- Purpose: the pivot on which a steel strut folds against an ankle hub, with a clamping bolt through its middle.
- Datum: the hub's outer face.
- Hub: aluminium, 23 mm thick, 10 mm bore. The sleeve stays fixed in it.
- Strut: 4.76 mm thick, 10.1 mm bore, flat against the hub's inner face. It turns on the sleeve by hand.
- Beyond the strut, a rubber friction washer (1.5 mm thick, 11 mm bore) and a bracket are drawn up by an M5 bolt. Its wing nut sits on a 10 mm washer at the datum.
- Tightening must squeeze hub, strut and friction washer together.
- Loads: about 2.5 kN across the sleeve from the strut; up to 1.5 kN of clamping.
- Wiped with cleaners. 1,600 a year.

The important size is the length. Hub and strut together are 27.76 mm thick. A sleeve that stood out beyond the strut could pass through the friction washer's bore and meet the bracket as the rubber gives. It would then carry the clamping itself and leave the strut loose. At 27.16 mm it ends 0.6 mm short, so the squeeze stays on the strut.

The 10 mm washer covers only the sleeve's end, not the hub. The clamping therefore passes through the joint between sleeve and hub. Retaining compound over about 690 mm² carries 1.5 kN at 2.2 MPa.

The outside is 9.97 mm: a close fit for bonding in the hub, and free in the strut's 10.1 mm hole. The bore of 5.3 mm clears the bolt. Edges are broken by only 0.3 mm, because the strut has barely 4 mm of sleeve to bear on; 2.5 kN there is about 65 MPa. Free-cutting stainless takes that and turns easily.

The model, in FreeCAD:

```python
"""Hub sleeve."""

import FreeCAD as App
import Part
from FreeCAD import Vector

SLEEVE_D = 9.97
SLEEVE_BORE = 5.3
SLEEVE_EDGE = 0.3
HUB_W = 23
STRUT_T = 4.76
HUB_NIP = 0.6
HUB_SLEEVE_L = HUB_W + STRUT_T - HUB_NIP


def tube(outside, wall, length):
    outer = Part.makeCylinder(outside / 2, length)
    inner = Part.makeCylinder(outside / 2 - wall, length)
    return outer.cut(inner)


spacer = tube(SLEEVE_D, (SLEEVE_D - SLEEVE_BORE) / 2, HUB_SLEEVE_L)
rims = [e for e in spacer.Edges if isinstance(e.Curve, Part.Circle)]
spacer = spacer.makeChamfer(SLEEVE_EDGE, rims)

result = spacer
Part.show(result)
```
